Between the two wheels on the right of a tracked pool robot, this cover closes the gap and backs the track if a stone pushes it inward, with up to 25 N. Take the floor midway between the axles as datum, y to the rear, z up and x outward. The wheels have radii of 45.5 mm at y -128, z 52 and 49.5 mm at y 128, z 56; their faces lie at x 145, which nothing may pass. The lower run's tooth tips lie at z 8.9; the upper run's rise from z 95.8 at y -104 to 102 at y 91. Two bosses with 2.8 mm screw pilots end at x 122, at y ±56, z 55.5. A loose foam block, 146 x 26 mm round these bosses, reaches x 121.3 and must stay in place. It lives in strong sun and chlorinated water; 40,000 a year.

Sun and pool water point to ASA, moulded as a shallow tray with 2.2 mm walls, open toward the robot.

Its rim does the backing. It runs about 0.5 mm under the upper run's tooth tips and 1.1 mm over the lower ones, so a track that is pushed in soon rests on it, yet runs free otherwise. The ends are hollowed to follow the wheels with 1 mm of gap, and the draft opens that a little toward the outside.

Two wells sit on the bosses. Each has a 2.2 mm floor with a 4 mm hole, and takes the screw head well below the face. The well floors also stand 0.7 mm in front of the foam block and keep it in.

The face lies at x 142.6 and flares to 144.4 beside the wheels, so the wheels still take a knock first. A shallow scallop runs along the lower edge.

CAD program (CadQuery, mm):

```python
"""Right side plate. Here x runs from the robot's middle to its left, so the plate lies at negative x and its face looks toward -x; y and z are the brief's."""

import math
import cadquery as cq

DRAFT = 1.0
CLEAR = 4.0
FRONT_Y, FRONT_Z = -128, 52
REAR_Y, REAR_Z = 128, 56
AXLES = [(FRONT_Y, FRONT_Z), (REAR_Y, REAR_Z)]
BELT = 2.8
TRACK_PITCH = 12.8
FRONT_GROOVES = 23
REAR_GROOVES = 25
FRONT_RIM, REAR_RIM = (grooves * TRACK_PITCH / math.tau - BELT / 2 for grooves in (FRONT_GROOVES, REAR_GROOVES))
PLATE_FACE, PLATE_BACK, PLATE_LOW, PLATE_WALL, PLATE_WELL = 142.6, 121, 10, 2.2, 7.4
PLATE = [(-104, 95.3), (-104, 60), (-99, PLATE_LOW), (91, PLATE_LOW), (91, 101.4)]
PLATE_ROUND = 0.6
SCALLOP_R, SCALLOP_DEPTH, SCALLOP_Y, SCALLOP_LEAN = 560, 4, -5, 8.5
PLATE_SCREWS, PLATE_SEAT_X = [(-56, 55.5), (56, 55.5)], 122


def inset(points, by):
    """The outline moved inward."""
    flat = [cq.Vector(*p) for p in points]
    moved = []
    for k, p in enumerate(flat):
        a, b = (p - flat[k - 1]).normalized(), (flat[(k + 1) % len(flat)] - p).normalized()
        at = p + cq.Vector(0, 0, 1).cross(a + b) * (by / (1 + a.dot(b)))
        moved.append((at.x, at.y))
    return moved


def outline(by):
    """The plate's outline moved inward, rounded at all corners but the blunt one in its front edge."""
    points = inset(PLATE, by)
    return (
        cq.Sketch()
        .polygon(points + points[:1])
        .vertices("<Y or >X or <(1,-1,0)")
        .fillet(max(PLATE_ROUND - by, 0.4))
    )


def rod(x0, x1, y, z, d, draft=0):
    """A round bar along x, d across at its start; draft widens it toward its end."""
    length = x1 - x0
    start, way = cq.Vector(x0, y, z), cq.Vector(1, 0, 0)
    if not draft:
        return cq.Workplane(obj=cq.Solid.makeCylinder(d / 2, length, start, way))
    return cq.Workplane(obj=cq.Solid.makeCone(d / 2, d / 2 + length * math.tan(math.radians(draft)), length, start, way))


def flare(y, z, r, t):
    return (
        cq.Workplane("XY", origin=(0, y, z))
        .moveTo(130, 0)
        .lineTo(130, r + 14)
        .lineTo(PLATE_FACE - 0.1 - t, r + 14)
        .spline([(PLATE_FACE + 0.5 - t, r + 8), (PLATE_FACE + 1.8 - t, r + 4)], includeCurrent=True)
        .lineTo(PLATE_FACE + 1.8 - t, 0)
        .close()
        .revolve(360, (0, 0, 0), (1, 0, 0))
    )


def plate_body(t):
    axles = [(*AXLES[0], FRONT_RIM), (*AXLES[1], REAR_RIM)]
    body = cq.Workplane("XY").box(PLATE_FACE - PLATE_BACK, 260, 110, centered=False).translate((PLATE_BACK - t, -130, 0))
    for y, z, r in axles:
        body = body.union(flare(y, z, r, t))

    length = 150 - (PLATE_BACK - t)
    edge = (
        cq.Workplane("YZ", origin=(PLATE_BACK - t, 0, 0))
        .placeSketch(
            outline(t),
            outline(t + length * math.tan(math.radians(DRAFT))).moved(cq.Location(cq.Vector(0, 0, length))),
        )
        .loft(ruled=True)
    )
    body = body.intersect(edge)
    for y, z, r in axles:
        body = body.cut(rod(PLATE_BACK - 5, 151, y, z, 2 * (r + 1 + t), DRAFT))

    # the scallop along its lower edge
    scallop = (
        cq.Workplane("XY", origin=(SCALLOP_R, 0, -10))
        .circle(SCALLOP_R)
        .extrude(55)
        .intersect(cq.Workplane("XY").box(31, 180, 55, centered=False).translate((-1, -90, -10)))
        .rotate((0, 0, 0), (0, 1, 0), SCALLOP_LEAN)
        .translate((PLATE_FACE - SCALLOP_DEPTH - t, SCALLOP_Y, PLATE_LOW))
    )
    return body.cut(scallop)


def make_left_side_plate():
    """Closes the room between the wheels; its rim backs the track's two runs."""
    plate = plate_body(0).cut(plate_body(PLATE_WALL))
    for y, z in PLATE_SCREWS:
        plate = plate.union(rod(PLATE_SEAT_X, PLATE_FACE - 0.5, y, z, PLATE_WELL + 1.6 * PLATE_WALL, DRAFT))
    for y, z in PLATE_SCREWS:
        plate = plate.cut(rod(PLATE_SEAT_X + PLATE_WALL, 150, y, z, PLATE_WELL, DRAFT))
        plate = plate.cut(rod(PLATE_SEAT_X - 1, PLATE_SEAT_X + 4, y, z, CLEAR))
    return plate


result = make_left_side_plate().mirror("YZ")
```
